Fed with direct current, this magnet body opens a hoist's brake by pulling an armature, 44 to 146 mm in diameter, across 0.4 mm against six springs, which it also backs. From its pole face, the coil on its former takes up 72.6 to 103.4 mm in diameter and 3 to 26 mm in depth, under potting, with two leads to the rear; the springs, 10 mm thick, lie at a radius of 62 mm, 60 degrees apart, and give 183 N each when 24.4 mm long with the brake set; midway between springs, at a radius of 64 mm, three M8 screws pass through M12 x 1 sleeves that enter by 11 mm, and by 13 when the linings are worn. A 27 mm spring turns in the middle, neighbours begin 76 mm from the axis, the room is dry, and 3,000 are needed yearly.

Direct current induces no lasting eddy currents, so the body can be solid. I turn it from S235 bar, mill the coil's groove, pockets and holes, and zinc-plate it.

The groove, 72 to 104 mm and 26 deep, takes the coil with 0.3 mm round it. It leaves an inner pole of 2,550 mm². Pulling 1,100 N takes about 2.3 mWb, or 0.9 T there. The floor behind the groove is 9.5 mm thick, and the flux crosses it at 1.1 T (π x 72 x 9.5 = 2,150 mm²), well short of saturation.

The spring pockets are 24 mm deep: with the 0.4 mm gap the springs are then 24.4 mm long and give their 183 N. The sleeves' holes are 16 mm deep with 14 mm of thread, enough for 13. A 6 mm hole in the groove's floor lets the leads out.

The 44 mm bore clears the turning spring by 8.5 mm. At 146 mm outside, 3 mm remain to the neighbours.

CAD program (OpenSCAD, mm):

```openscad
// Brake magnet.

$fn = 192;
eps = 0.01;

BOLT_HOLE = 8.5;

function polar(r, angle) = [r * cos(angle), r * sin(angle)];

function circle_of(n, r, start = 0) = [for (k = [0 : n - 1]) polar(r, start + k * 360 / n)];

BRAKE_D = 146;
MAGNET_L = 35.5;
MAGNET_BORE = 44;
BRAKE_SLEEVE = 12;
MAGNET_THREAD = 16;
COIL = [104, 72, 26];
COIL_HOLE = 6;
COIL_LEADS = [(COIL[0] + COIL[1]) / 4, 0];
SPRING_D = 10;
SPRING_POCKET = 24;
BRAKE_SCREWS = circle_of(3, 64, 90);
BRAKE_SPRINGS = circle_of(6, 62, 0);

module bore(d, z0, z1, at = [[0, 0]]) {
    for (p = at)
        translate([p[0], p[1], z0])
            cylinder(d = d, h = z1 - z0);
}

// Revolves an outline of [diameter, z] about z.
module turn(points) {
    rotate_extrude()
        polygon([for (p = points) [p[0] / 2, p[1]]]);
}

// A round bar from z = 0 with a chamfer at both ends.
module shaft(d, end, lead = 0.5) {
    turn([
        [0, 0], [d - 2 * lead, 0], [d, lead],
        [d, end - lead], [d - 2 * lead, end], [0, end]
    ]);
}

module magnet() {
    difference() {
        shaft(BRAKE_D, MAGNET_L, lead = 1);
        bore(MAGNET_BORE, -eps, MAGNET_L + eps);
        turn([[COIL[0], -eps], [COIL[0], COIL[2]], [COIL[1], COIL[2]], [COIL[1], -eps]]);
        bore(BOLT_HOLE, -eps, MAGNET_L + eps, BRAKE_SCREWS);
        bore(BRAKE_SLEEVE, -eps, MAGNET_THREAD, BRAKE_SCREWS);
        bore(SPRING_D + 0.5, -eps, SPRING_POCKET, BRAKE_SPRINGS);
        bore(COIL_HOLE, -eps, MAGNET_L + eps, [COIL_LEADS]);
    }
}

magnet();
```
